Cover the right forearm of a robot whose arms don't move; 40 a year, in white. All distances are from the elbow's axis, along the forearm. The elbow is a drum 49 mm across and 51 mm long that lies across the arm. The upper arm rises from it at 101 degrees to the forearm, its middle about 24 mm from the drum's inner end; it is 42 mm across at the axis and 49 mm across 29 mm higher up. The hand begins at 136 mm, with a block about 31 mm wide whose face stands 25 degrees off square, its top nearer the elbow. A flat metal bar, 8 x 16 mm on edge, runs from elbow to hand and takes all the load; its middle lies 13 mm from the drum's inner end. The hand is screwed to the bar after the cover is on. The cover has to sit still on the bar and look like a slim, tapering arm with a fine seam along its top.

Since the bar does the work, this is a hollow skin with a 2.5 mm wall, sintered in PA12 and painted. No tool is needed for a shape that tapers from 43 to about 33 mm while its centre line shifts sideways by some 7 mm between the drum and the hand.

It slides on along the bar and is trapped between elbow and hand, so it needs no screws. Two inner ribs, 40 and 116 mm from the elbow, have slots 0.25 mm larger than the bar all round, and keep it from turning by more than 2 degrees. Dry, they wouldn't hold it still: it could shift 0.25 mm each way across the bar and 0.6 mm along it, and would rattle as the robot drives. So I bed both ribs on the bar in a 3 mm bead of silicone, of the neutral-curing kind, which doesn't corrode the bar. The inner bead is laid on the bar before the cover slides on, the outer one is put in through the open hand end, and 0.3 mm card stays in the gap at the drum until both have set, which takes a day or two. The hand follows then. To take the cover off again, one has to cut or tear the silicone, and lay it anew. The slots sit off centre, as the bar does, and each has a cross slot through which loose powder gets out.

The hand end is cut to the slant of the hand's face, and the elbow end is hollowed to follow the drum and the upper arm, each with a 0.3 mm gap. Under the drum that cut would run out to a feather edge, so I end it square 15 mm from the axis, where its middle is still 1.3 mm thick. Some 7 mm to either side it thins to an edge of about 42 degrees, which is blunted with abrasive paper before painting. The seam is a groove 0.8 mm wide and 0.6 mm deep.

CAD program (FreeCAD, mm):

```python
"""Right forearm. z runs from the elbow's axis toward the hand, and y toward the top.

x = 0 is the robot's middle, 161 mm from the drum's inner end. The left forearm is drawn, and mirrored at the end.
"""

import FreeCAD as App
import Part
from FreeCAD import Vector

PRINTED_WALL = 2.5
SEAM_GAP = 0.3
PARTING_Y = 52
SCREEN_Y, SCREEN_Z, SCREEN_LEAN = -116, 936, 14
SHOULDER_Y = PARTING_Y
ELBOW_Z = 936
ELBOW_X = (161, 212)
ELBOW_D = 49
UPPER_ARM = [(936, 185, 42), (965, 184, 49), (1008, 181, 54), (1060, 177, 51), (1115, 172, 48), (1160, 169, 49), (1200, 168, 48)]  # height, x, diameter
FOREARM = [(0, 185, 41), (35, 184, 43), (80, 181, 39), (120, 178, 34), (150, 177, 33)]  # distance from the elbow, x, diameter
HAND_UP = -18
HAND_DEPTH = 40
FOREARM_SEAM_X, FOREARM_SEAM_W, FOREARM_SEAM_DEPTH = 184, 0.8, 0.6  # the seam along the forearm's top
FOREARM_LIP = 15  # under the elbow's drum the forearm's rim ends square, this far from the axis
CORE_X = 178
CORE_T = 8
FOREARM_CORE_W = 16
CORE_PLAY = 0.25  # all round the core; silicone fills it at both ribs
FOREARM_RIBS = (40, 116)


def eased(rows, at):
    """The sizes at one height, on smooth curves through the rows that never overshoot them."""
    rates = [[(v - u) / (b[0] - a[0]) for u, v in zip(a, b)] for a, b in zip(rows, rows[1:])]
    slopes = [rates[0], *([2 * p * q / (p + q) if p * q > 0 else 0 for p, q in zip(a, b)] for a, b in zip(rates, rates[1:])), rates[-1]]
    k = min(max(sum(row[0] <= at for row in rows) - 1, 0), len(rows) - 2)
    h = rows[k + 1][0] - rows[k][0]
    t = (at - rows[k][0]) / h
    return [(1 + 2 * t) * (1 - t) ** 2 * a + t * (1 - t) ** 2 * h * p + t * t * (3 - 2 * t) * b + t * t * (t - 1) * h * q
            for a, b, p, q in zip(rows[k], rows[k + 1], slopes[k], slopes[k + 1])][1:]


SCREEN = App.Placement(Vector(0, SCREEN_Y, SCREEN_Z), App.Rotation(Vector(1, 0, 0), 90 - SCREEN_LEAN))
ELBOW = App.Placement(Vector(0, SHOULDER_Y, ELBOW_Z), App.Rotation())
HAND = SCREEN * App.Placement(Vector(0, HAND_UP, 0), App.Rotation())
WRIST = HAND.multVec(Vector(0, 0, -HAND_DEPTH))
FOREARM_AT = App.Placement(ELBOW.Base, App.Rotation(Vector(0, 0, 1), WRIST - ELBOW.Base))


def limb(rows, inset=0.0, drop=0.0, past=0.0):
    """A round limb along z, through rows of height, x and diameter."""
    z0, z1 = rows[0][0] - past, rows[-1][0] + past
    sections = []
    for k in range(10):
        z = z0 + (z1 - z0) * k / 9
        x, d = eased(rows, z)
        sections.append(Part.Wire(Part.makeCircle(d / 2 - inset, Vector(x, 0, z - drop))))
    return Part.makeLoft(sections, True, False, False, 8)


def barrel(span, d):
    """A joint's drum along x."""
    a, b = span
    return Part.makeCylinder(d / 2, b - a, Vector(b, 0, 0), Vector(-1, 0, 0))


def bulkheads(heights, x, width):
    """Ribs across a limb's room, each with a slot for the core and two ways out for the powder."""
    ribs = []
    for z in heights:
        rib = Part.makeCylinder(ELBOW_D, PRINTED_WALL, Vector(x, 0, z))
        for w, h in ((CORE_T + 2 * CORE_PLAY, width + 2 * CORE_PLAY), (CORE_T + 12, width / 3)):
            rib = rib.cut(Part.makeBox(w, h, PRINTED_WALL + 2, Vector(x - w / 2, -h / 2, z - 1)))
        ribs.append(rib)
    return ribs


def forearm_seam():
    groove = Part.makeBox(FOREARM_SEAM_W, ELBOW_D, FOREARM[-1][0] + 2, Vector(FOREARM_SEAM_X - FOREARM_SEAM_W / 2, 0, -1))
    return groove.cut(limb(FOREARM, FOREARM_SEAM_DEPTH, past=2))


def forearm_shell():
    from_elbow = FOREARM_AT.inverse() * ELBOW
    from_hand = FOREARM_AT.inverse() * HAND
    room = limb(FOREARM, PRINTED_WALL, past=1)
    for rib in bulkheads(FOREARM_RIBS, CORE_X - CORE_T / 2, FOREARM_CORE_W):
        room = room.cut(rib)
    shell = limb(FOREARM).cut(forearm_seam())
    shell = shell.cut(room)
    shell = shell.cut(barrel(ELBOW_X, ELBOW_D + 2 * SEAM_GAP))
    shell = shell.cut(limb(UPPER_ARM, -SEAM_GAP, ELBOW_Z).transformed(from_elbow.toMatrix()))
    shell = shell.cut(Part.makeBox(300, 200, 100, Vector(0, -100, FOREARM_LIP - 100)))
    beyond_wrist = Part.makeBox(300, 200, 100, Vector(0, -100, -HAND_DEPTH - SEAM_GAP))
    return shell.cut(beyond_wrist.transformed(from_hand.toMatrix()))


part = forearm_shell()

result = part.mirror(Vector(0, 0, 0), Vector(1, 0, 0))
Part.show(result)
```
